- Carries the electronics inside a dry tube of 103 mm bore and takes their heat to the end cap. Datum: the cap's inner end on the tube's axis; x into the tube, heights from the axis.
- Cap: flat ring, 84 to 103 mm across, with M3 threads on a 46 mm radius at 30, 90 and 150° above the horizontal. Leads come through its middle.
- Above the tray, boards on posts: 78 x 60 mm pattern at x = 51, 60 x 60 at 134, 22 x 48 at 188.
- Below: a computer, 58 x 49 at x = 160, and six motor controllers, 30 x 17 mm, at x = 28 and 76. Allow 10 W from these.
- A camera bracket is screwed on at x = 201, ±38 mm from the middle.
- Wires pass between the two sides beside the first two boards.
- Everything hangs from the cap while the tube is off. 30 a year.

Boards, heat and fixing can share one piece of sheet: a long shelf with one end bent up against the cap. It is laser-cut from 5052, which bends without cracking and conducts well, and needs a single bend of 2 mm inside radius.

The shelf is 96 mm wide and 208 long, with its top 6 mm below the axis. That is close to the widest the bore allows there.

At 2 mm thick, and with 76 mm of width left beside the slots, 50 mm of shelf costs about 2.4 K per watt. So 10 W costs some 24 K along the shelf. The cap is open in the middle, and the sill touches it only at its two ends: 5 W crosses to each side, 21 mm on average through about 31 x 2 mm of sill and shelf, for some 12 K more. That puts the controllers some 36 K above the cap, before the joint; to be measured.

The upright follows the cap's ring at 50 mm radius and is held by three screws. A window of 41 mm radius lets the leads through, and a solid sill below it keeps the bend stiff and carries the heat across.

Four slots, 58 x 10 mm, take the wires and have room for rubber edging.

The part in CadQuery (millimetres):

```python
"""Tray. x = 0 lies against the cap, and z = 0 is the shelf's underside, 8 mm below the tube's axis.
Places named _U count back toward the cap from a point 248 mm into the tube."""

import math
import cadquery as cq

CLEAR = {2: 2.4, 3: 3.4, 4: 4.5, 5: 5.5, 6: 6.6}
SIDES = (-1, 1)
CORNERS = [(a, b) for a in SIDES for b in SIDES]
HULL_L = 260
HULL_FLANGE = 10
SPIGOT_L = 22
TRAY_T = 2
TRAY_W = 96
TRAY_TOP = -6
TRAY_FRONT = 40
TRAY_RING = (41, 50)
TRAY_SILL = 4
TRAY_SCREW_R = 46
TRAY_ANGLES = (30, 90, 150)
TRAY_REAR = HULL_FLANGE + HULL_L - SPIGOT_L
STANDOFF_D = 4.2
BOARD_R = 3
POWER_U = 197
POWER_HOLES = (78, 60)
CONTROL_U = 114
CONTROL_HOLES = (60, 60)
TRAY_SLOTS = (CONTROL_U, POWER_U)
TRAY_SLOT_Y = 40
TRAY_SLOT = (58, 10)
MODEM_U = 60
MODEM_HOLES = (22, 48)
COMPUTER_U = 88
COMPUTER_HOLES = (58, 49)
BRACKET_SCREW = (47, 38)


def square(a, b=None):
    """Four places, a apart one way and b the other."""
    return [(i * a / 2, j * (b or a) / 2) for i, j in CORNERS]


def polar(radius, angle):
    return radius * math.cos(math.radians(angle)), radius * math.sin(math.radians(angle))


def bend_section(t):
    """A right-angled bend of inside radius t between a leg along +x on z = 0 and one along +z at x = 0 to t."""
    outer = 2 * t - 2 * t * math.sqrt(0.5)
    inner = 2 * t - t * math.sqrt(0.5)
    return (
        cq.Workplane("XZ")
        .moveTo(2 * t, 0)
        .threePointArc((outer, outer), (0, 2 * t))
        .lineTo(t, 2 * t)
        .threePointArc((inner, inner), (2 * t, t))
        .close()
    )


TRAY_SCREWS = [polar(TRAY_SCREW_R, a) for a in TRAY_ANGLES]
BOARD_POSTS = [(u + x, y) for u, holes in ((POWER_U, POWER_HOLES), (CONTROL_U, CONTROL_HOLES), (MODEM_U, MODEM_HOLES)) for x, y in square(*holes)]
COMPUTER_POSTS = [(COMPUTER_U + x, y) for x, y in square(*COMPUTER_HOLES)]
BRACKET_SCREWS = [(BRACKET_SCREW[0], s * BRACKET_SCREW[1]) for s in SIDES]
TRAY_UNDER = TRAY_TOP - TRAY_T

shelf = (
    cq.Workplane("XY")
    .box(TRAY_REAR - TRAY_FRONT - 2 * TRAY_T, TRAY_W, TRAY_T, centered=(False, True, False))
    .translate((2 * TRAY_T, 0, 0))
    .pushPoints([(TRAY_REAR - u, y) for u, y in BOARD_POSTS + COMPUTER_POSTS])
    .circle(STANDOFF_D / 2)
    .cutBlind(TRAY_T)
    .pushPoints([(TRAY_REAR - u, y) for u, y in BRACKET_SCREWS])
    .circle(CLEAR[3] / 2)
    .cutBlind(TRAY_T)
    .pushPoints([(TRAY_REAR - u, s * TRAY_SLOT_Y) for u in TRAY_SLOTS for s in SIDES])
    .slot2D(*TRAY_SLOT)
    .cutBlind(TRAY_T)
)

# The ring is drawn about the tube's axis
axis = (0, 0, -TRAY_UNDER)
sill_y = math.sqrt(TRAY_RING[0] ** 2 - TRAY_SILL**2)
window = (
    cq.Workplane("YZ", origin=axis)
    .moveTo(sill_y, TRAY_SILL)
    .threePointArc((0, TRAY_RING[0]), (-sill_y, TRAY_SILL))
    .close()
    .extrude(TRAY_T)
    .edges("|X")
    .fillet(BOARD_R)
)

ring_foot = 2 * TRAY_T + TRAY_UNDER
ring_shoulder = math.sqrt(TRAY_RING[1] ** 2 - (TRAY_W / 2) ** 2)
ring = (
    cq.Workplane("YZ", origin=axis)
    .moveTo(-TRAY_W / 2, ring_foot)
    .lineTo(TRAY_W / 2, ring_foot)
    .lineTo(TRAY_W / 2, ring_shoulder)
    .threePointArc((0, TRAY_RING[1]), (-TRAY_W / 2, ring_shoulder))
    .close()
    .extrude(TRAY_T)
    .cut(window)
    .pushPoints(TRAY_SCREWS)
    .circle(CLEAR[3] / 2)
    .cutBlind(TRAY_T)
)

bend = bend_section(TRAY_T).extrude(TRAY_W / 2, both=True)

result = shelf.union(bend).union(ring)
```
